The skeleton of a robot's left hand bolts to a wrist actuator with a 20 mm recess, four M4 threads on a 31.5 mm circle and a 7 mm cable bore; that flange's centre is the datum. Four fingers, 16.2 mm wide at 19.5 mm pitch, swing on one 4 mm axis 92 mm out and 2 mm toward the palm, and their curl links hang on 2 mm pins 5 mm further out and 5 mm nearer the hand's back. Servos lie on the palm side with their mounting faces in the axis's plane: each finger's has M2 threads 44 and 68 mm out, the thumb's 23 and 31 mm out, 16 mm toward the index. Two 2.9 mm cover screws pass 26 and 27 mm out, 2 and 20 mm toward the little finger, and the covers are 86 mm wide. The hand carries 10 kg up to 39 mm beyond the finger axis, each finger servo pulls 120 N, and 20 are needed a year.

A single milled piece keeps the finger axis, the servos and the wrist in line without any joints between them. It takes five set-ups in 7075.

Its core is a 6 mm plate whose palm face lies in the plane of the finger axis, so the servos screw flat against it. Their M2 heads are let in by 0.5 mm from the back. At the end a thicker bar is cut by four slots of 16.5 mm. This leaves five lugs of 3 mm, 81 mm over all, and 0.15 mm of play on each side of a finger.

At the wrist a 5 mm flange carries a spigot, 1.5 mm high. A 12 mm window in the plate lets the cables out of the bore. Here the plate is weakest: 34 − 12 = 22 mm wide. With the load at its furthest, 98 N × 119 mm / (22 × 6² / 6) = 88 MPa, which 7075-T6 carries easily.

The part in build123d (millimetres):

```python
"""Left palm frame."""

import math
from functools import cache
from types import SimpleNamespace as Sizes
from build123d import *

CLEARANCE = {2: 2.4, 2.5: 2.9, 3: 3.4, 4: 4.5, 5: 5.5, 6: 6.6}  # ISO 273 medium
CAP_HEAD = {2: 3.8, 2.5: 4.5, 3: 5.5, 4: 7, 5: 8.5, 6: 10}  # ISO 4762
SLIP = 0.04
SPIGOT = 1.5  # depth of every pilot
SERVO = Sizes(d=42, length=50, flange=6, bolts=31.5, pilot=20, bore=7, rated=5, peak=11, speed=360)  # bought, for neck and wrists
PALM = Sizes(plate=(-2, 4), flange=5, posts=[(2, -26), (20, -27)], lug=3)
KNUCKLE = Vector(-2, 0, -92)  # from the wrist
FINGER_PITCH = 19.5
FINGER = Sizes(joint=(-9, -34), drive=(-6.5, -6.5), anchor=(5, -5), curl=(-15.5, -35), link_t=1.5, fork=8.4)
FINGER_SERVO = Sizes(size=12, z=(14, 56), screws=(24, 48), slot=(-9.3, -4.5), stroke=(-1.6, 11.4))
THUMB = Sizes(at=Vector(-23, -16, -47), servo=(12.5, 27), screws=(16, 24), horn=(12, 4, 3.6))  # horn: the steel bar on a servo's shaft
ADD = Mode.ADD
CUT = Mode.SUBTRACT
TOP, SIDE = Plane.XY, Plane.YZ  # sketches in x, y along z; in y, z along x
FRONT = Plane.XZ  # sketches in x, z; features on it are given from y to y
CENTRE = ((0, 0),)


def polar(radius, angle):
    return radius * math.cos(math.radians(angle)), radius * math.sin(math.radians(angle))


def bolt_circle(diameter, count):
    return [polar(diameter / 2, (k + 0.5) * 360 / count) for k in range(count)]


def symmetric(half):
    """An outline from its half at +x."""
    return [*half, *((-p[0], *p[1:]) for p in reversed(half) if p[0])]


def rectangle(u0, u1, v0, v1, radius=0):
    return [(u0, v0, radius), (u1, v0, radius), (u1, v1, radius), (u0, v1, radius)]


def outline(plane, corners, grow=0):
    """A sketch through corners (u, v) or (u, v, radius)."""
    turn = sum(a[0] * b[1] - a[1] * b[0] for a, b in zip(corners, [*corners[1:], corners[0]]))
    with BuildSketch(plane) as sketch:
        Polygon(*[c[:2] for c in (corners if turn > 0 else corners[::-1])], align=None)
        for u, v, radius in (c for c in corners if len(c) > 2 and c[2]):
            fillet(sketch.vertices().sort_by_distance((u, v, 0))[0], radius)
        if grow:
            offset(amount=grow, kind=Kind.INTERSECTION)
    return sketch.sketch


def start_of(plane, a, b):
    return plane.offset(-max(a, b) if plane is FRONT else min(a, b))


def prism(plane, corners, a, b, mode=ADD, grow=0):
    """Extrudes an outline from a to b."""
    return extrude(outline(start_of(plane, a, b), corners, grow), abs(b - a), dir=plane.z_dir, mode=mode)


def rounds(plane, diameter, a, b, at=CENTRE, mode=ADD):
    """Extrudes circles from a to b."""
    with BuildSketch(start_of(plane, a, b)) as sketch:
        with Locations(*[tuple(p[:2]) for p in at]):
            Circle(diameter / 2)
    return extrude(sketch.sketch, abs(b - a), dir=plane.z_dir, mode=mode)


def holes(plane, diameter, a, b, at=CENTRE):
    rounds(plane, diameter, a, b, at, CUT)


def counterbored(plane, thread, mouth, seat, end, at=CENTRE):
    holes(plane, CLEARANCE[thread], mouth, end, at)
    holes(plane, CAP_HEAD[thread] + 0.5, mouth, seat, at)


def chamfered(profile):
    """The points (radius, z) of a half section with corners (diameter, z) or (diameter, z, chamfer)."""
    corners, points = [Vector(p[0] / 2, p[1]) for p in profile], []
    for k, (corner, given) in enumerate(zip(corners, profile)):
        beside = (corners[k - 1], corners[(k + 1) % len(corners)])
        points += [corner + (other - corner).normalized() * given[2] for other in beside] if len(given) > 2 else [corner]
    return [(p.X, p.Y) for p in points]


def turned(profile, plane=TOP, mode=ADD):
    """Revolves a half section about the plane's normal."""
    section = Plane(origin=plane.origin, x_dir=plane.x_dir, z_dir=-plane.y_dir)
    return revolve(outline(section, chamfered(profile)), Axis(plane.origin, plane.z_dir), mode=mode)


def servo_holes(plane, a, b):
    """The servo's flange as ISO 9409-1-31.5-4, with M4."""
    holes(plane, CLEARANCE[4], a, b, bolt_circle(SERVO.bolts, 4))
    holes(plane, SERVO.bore, a, b)


def servo_seat(plane, thickness):
    """A plate under the plane gets a spigot for the servo's pilot above it."""
    turned([(0, 0), (SERVO.pilot - SLIP, 0), (SERVO.pilot - SLIP, SPIGOT, 0.3), (0, SPIGOT)], plane)
    servo_holes(plane, -thickness, SPIGOT)


def raised(spots, x, z):
    return [(x + u, z + v) for u, v in spots]


def finger_rows():
    return [FINGER_PITCH * (k - 1.5) for k in range(4)]


def palm_screws():
    return [(y, KNUCKLE.Z + z) for y in finger_rows() for z in FINGER_SERVO.screws] + [(THUMB.at.Y, THUMB.at.Z + z) for z in THUMB.screws]


@cache
def make_palm_frame():
    edge, knuckle = 2 * FINGER_PITCH + PALM.lug / 2, (KNUCKLE.X, KNUCKLE.Z)
    with BuildPart() as palm:
        prism(TOP, rectangle(-17, 17, -17, 17, 10), -PALM.flange, 0)
        prism(SIDE, symmetric([(edge, KNUCKLE.Z), (edge, -44, 20), (17, -12, 10), (17, -PALM.flange)]), *PALM.plate)
        prism(FRONT, [(KNUCKLE.X + x, KNUCKLE.Z + z, r) for x, z, r in ((-8, -8.5, 5), (9, -8.5, 5), (9, 8, 0), (-8, 8, 0))], -edge, edge)
        for y in finger_rows():
            reach = (FINGER_PITCH - PALM.lug) / 2
            prism(SIDE, rectangle(y - reach, y + reach, KNUCKLE.Z - 20, KNUCKLE.Z + 13, 3.2), -20, 20, CUT)
        servo_seat(TOP, PALM.flange)
        prism(SIDE, rectangle(-6, 6, -20, -7, 4.5), *PALM.plate, CUT)
        holes(TOP, SERVO.bore, -12, 0)
        holes(FRONT, 4, -edge, edge, [knuckle])
        for way in (1, -1):
            holes(FRONT, 2, way * PALM.lug, way * edge, raised([FINGER.anchor], *knuckle))
        counterbored(SIDE, 2, PALM.plate[1], PALM.plate[1] - 0.5, PALM.plate[0], palm_screws())
        holes(SIDE, CLEARANCE[3], *PALM.plate, PALM.posts)
    return palm.part


result = make_palm_frame()
```
